Between a robot's wrist-roll gear and its wrist body goes a connecting ring. Zero is the gear's output face, forward positive. The output is 86 mm across, stands 6 mm proud of its case and has eight M4 threads on a 74 circle; its 44 mm hub ends just below the face and a 22 mm shaft passes through. A fixed lip seal for a 100 mm surface lies from -3 to 5, in a housing that ends at 5. The wrist body seats at 16 with a 96 mm pilot bore 4 deep and an 11 mm flange, held by nine M5 × 20 screws on a 124 circle, every 29° from -116°. A 3 mm gauge pin passes at radius 64, -14.5°. Peak torque is 137 N m, tilting load about 125 N m, speed 47 rpm. 500 a year.

Three fits must share one axis: gear, seal and wrist. The ring is therefore turned, from 6061-T6, since it hangs far out on the arm.

A bore of 86 mm, 5 deep, fits over the gear output and leaves 1 mm to its case. Outside it, a 100 mm surface runs in the seal. At 47 rpm the lip rubs at 0.25 m/s, slow enough for me to accept aluminium there.

The flange is 140 mm across and 10 thick. It starts 1 mm clear of the seal housing and takes 9 mm of each M5 screw. A 3 mm pilot centres the wrist body.

Eight M4 screws clamp 8 mm of ring, with their heads sunk out of the wrist's way. At 6 kN each and a friction of 0.15 they hold 8 × 6 × 0.15 × 37 = 266 N m. The 50 mm bore clears hub and shaft, and a 5 mm hole lets the gauge pin through.

The model, in build123d:

```python
"""A4 ring. z runs forward along its axis; the gear's output face, the brief's zero, lies at z = 295."""

import math
from collections import namedtuple
from build123d import *

FORE = (1, 0, 0)
LEFT = (0, 1, 0)
UP = (0, 0, 1)
ORIGIN = (0, 0, 0)
Holes = namedtuple("Holes", "kind spots way d depth over", defaults=[0])
Facing = namedtuple("Facing", "at way size over corner", defaults=[12])
Notch = namedtuple("Notch", "at way run")
Turned = namedtuple("Turned", "start outside inside", defaults=[()])
Wave = namedtuple("Wave", "case pilot height output face case_circle output_circle flexspline hub ratio")


def facing(at, way):
    """The plane at a point whose normal is way."""
    return Plane(at, x_dir=LEFT if way[0] else FORE, z_dir=way)


def polar(r, angle, about=(0, 0)):
    return about[0] + r * math.cos(math.radians(angle)), about[1] + r * math.sin(math.radians(angle))


def circle(at, way, d, count, start=None, step=None):
    """Points on a pitch circle, half a pitch off the axes unless start says otherwise."""
    start = 180 / count if start is None else start
    return [tuple(facing(at, way).from_local_coords(polar(d / 2, start + k * (step or 360 / count)))) for k in range(count)]


def box(u0, u1, v0, v1, r=0):
    return [(u, v, r) if r else (u, v) for u, v in ((u0, v0), (u1, v0), (u1, v1), (u0, v1))]


FOREARM_LENGTH = 600
DRAFT = 1.2
LEAD_IN = 0.5
PLAY = 0.04
SLIP = 0.02
GLAND_LEAD, GLAND_ANGLE = 1.8, 30
PITCH = {3: 0.5, 4: 0.7, 5: 0.8, 6: 1, 8: 1.25, 10: 1.5, 12: 1.75, 16: 2}
FINE = {8: 1, 10: 1, 18: 1.5, 20: 1, 23: 1}
CLEAR = {3: 3.4, 4: 4.5, 5: 5.5, 6: 6.6, 8: 9, 10: 11, 12: 14, 16: 18}
WRIST_GEAR = Wave(110, 90, 26, 86, 32, 100, 74, 62, 44, 80)
NOTCH_DEPTH = 1.5
NOTCH_RUN = 3
GAUGE_PIN_D = 3
A4_SEAT = 263
A4_GAUGE_AT = polar(64, -14.5)
A4_FACE = A4_SEAT + WRIST_GEAR.face
WRIST_X = -289
WRIST_ROOT_D = 140
ROOT_PILOT = 96
ROOT_CIRCLE = 124
A4_RING = Turned(A4_FACE - 5, [(100, 301), (WRIST_ROOT_D, FOREARM_LENGTH + WRIST_X), (ROOT_PILOT - SLIP, 314)], [(WRIST_GEAR.output, A4_FACE), (50, 314)])
A4_RING_HOLES = {
    "counterbores": Holes("mill", circle((0, 0, A4_FACE + 8), UP, WRIST_GEAR.output_circle, 8), UP, 8, 0, 11),
    "screw holes": Holes("drill", circle((0, 0, A4_FACE + 8), UP, WRIST_GEAR.output_circle, 8), UP, CLEAR[4], 9),
    "wrist threads": Holes("tap", circle((0, 0, FOREARM_LENGTH + WRIST_X), UP, ROOT_CIRCLE, 9, -116, 29), UP, 5, 12),
    "A4 pin way": Holes("drill", [(*A4_GAUGE_AT, FOREARM_LENGTH + WRIST_X)], UP, GAUGE_PIN_D + 2, 11),
}


def outline(corners):
    """A polygon; a third number rounds that corner."""
    with BuildSketch() as shape:
        Polygon(*[c[:2] for c in corners], align=None)
        for corner in corners:
            if len(corner) == 3:
                fillet(shape.vertices().sort_by_distance((*corner[:2], 0))[0], corner[2])
    return shape.sketch


def drafted(sketch, plane, above, below=0, edge=0, draft=DRAFT):
    """The sketch drawn out to both sides of a parting plane, with draft and rounded edges."""
    with BuildPart() as slab:
        for height, way in ((above, 1), (below, -1)):
            if height:
                half = extrude(sketch, height, taper=draft, mode=Mode.PRIVATE).solid()
                half = half.fillet(edge, half.edges().group_by(Axis.Z)[-1]) if edge else half
                add(half if way > 0 else half.mirror(Plane.XY))
    return slab.part.moved(plane.location)


def prism(sketch, plane, length, edge=0):
    with BuildPart() as bar:
        extrude(sketch, length)
        if edge:
            ends = bar.edges().group_by(Axis.Z)
            fillet(ends[0] + ends[-1], edge)
    return bar.part.moved(plane.location)


def placed(at, way):
    return (Plane(at, z_dir=way) if way[0] and way[1] else facing(at, way)).location


def spun(corners, at=ORIGIN, way=UP, seam=0):
    """A profile of (radius, height) revolved about way."""
    with BuildPart() as body:
        with BuildSketch(Plane.XZ.rotated((0, 0, seam))):
            add(outline(corners))
        revolve(axis=Axis.Z)
    return body.part.moved(placed(at, way))


def pilot_hole(holes):
    """Diameter and full depth of the hole that is drilled before a tap or reamer."""
    if holes.kind == "ream":
        return round(holes.d - (0.2 if holes.d <= 13 else 0.5), 1), holes.depth + 1
    pitch = (FINE if holes.kind == "fine" else PITCH)[holes.d]
    return round(holes.d - pitch + 0.01, 1), holes.depth + 2 * pitch


def lead_in(holes):
    """Width and depth of the chamfer at the mouth of a fit."""
    return (GLAND_LEAD * math.tan(math.radians(GLAND_ANGLE)), GLAND_LEAD) if holes.kind == "gland" else (LEAD_IN, LEAD_IN)


def notch_cutter():
    width = 2 * (NOTCH_DEPTH + LEAD_IN)
    return drafted(slot(NOTCH_RUN + width, width), Plane.XY.offset(LEAD_IN), 0, width / 2 - PLAY, draft=45)


def machine(cuts):
    """Takes faces and holes off the piece that is being built."""
    for cut in cuts.values():
        if isinstance(cut, Facing):
            w, h = cut.size
            add(prism(outline(box(-w / 2, w / 2, -h / 2, h / 2, cut.corner)), facing(cut.at, cut.way), cut.over), mode=Mode.SUBTRACT)
            continue
        if isinstance(cut, Notch):
            add(notch_cutter().moved(Plane(cut.at, x_dir=cut.run, z_dir=cut.way).location), mode=Mode.SUBTRACT)
            continue
        r, (wider, deeper) = cut.d / 2, lead_in(cut)
        mouth = [(r + wider, cut.over + 0.1), (r + wider, 0), (r, -deeper)] if cut.kind in ("seat", "gland") else [(r, cut.over + 0.1)]
        floor = [(0, -cut.depth - 0.3 * cut.d * (cut.kind == "blind"))]
        if cut.kind in ("tap", "fine", "ream"):
            d, depth = pilot_hole(cut)
            floor = [(d / 2, -cut.depth), (d / 2, -depth), (0, -depth - 0.18 * d)]
        tool = spun([(0, cut.over + 0.1), *mouth, (r, -cut.depth), *floor])
        with Locations(*[placed(p, cut.way) for p in cut.spots]):
            add(tool, mode=Mode.SUBTRACT)


def stepped(start, steps, sign):
    """The (radius, z) corners of a row of steps with their lead-in chamfers; sign is 1 outside and -1 in a bore."""
    corners, z0 = [], start
    for k, (d, z1) in enumerate(steps):
        drops = [sign * (d - steps[j][0]) / 2 if 0 <= j < len(steps) else 1 for j in (k - 1, k + 1)]
        before, after = (0 if drop <= 0 else 0.3 if 0.5 <= drop < 1.5 or z1 - z0 < 2 else LEAD_IN for drop in drops)
        corners += [(d / 2 - sign * before, z0)] * (drops[0] > before > 0) + [(d / 2, z0 + before), (d / 2, z1 - after)] + [(d / 2 - sign * after, z1)] * (drops[1] > after > 0)
        z0 = z1
    return corners


def turned(blank):
    bore = stepped(blank.start, blank.inside, -1) or [(0, blank.start), (0, blank.outside[-1][1])]
    return spun(stepped(blank.start, blank.outside, 1) + bore[::-1], seam=160)


def slot(length, width, at=(0, 0), turn=0):
    with BuildSketch() as shape:
        with Locations(at):
            SlotOverall(length, width, rotation=turn)
    return shape.sketch


with BuildPart() as piece:
    add(turned(A4_RING))
    machine(A4_RING_HOLES)

result = piece.part
```
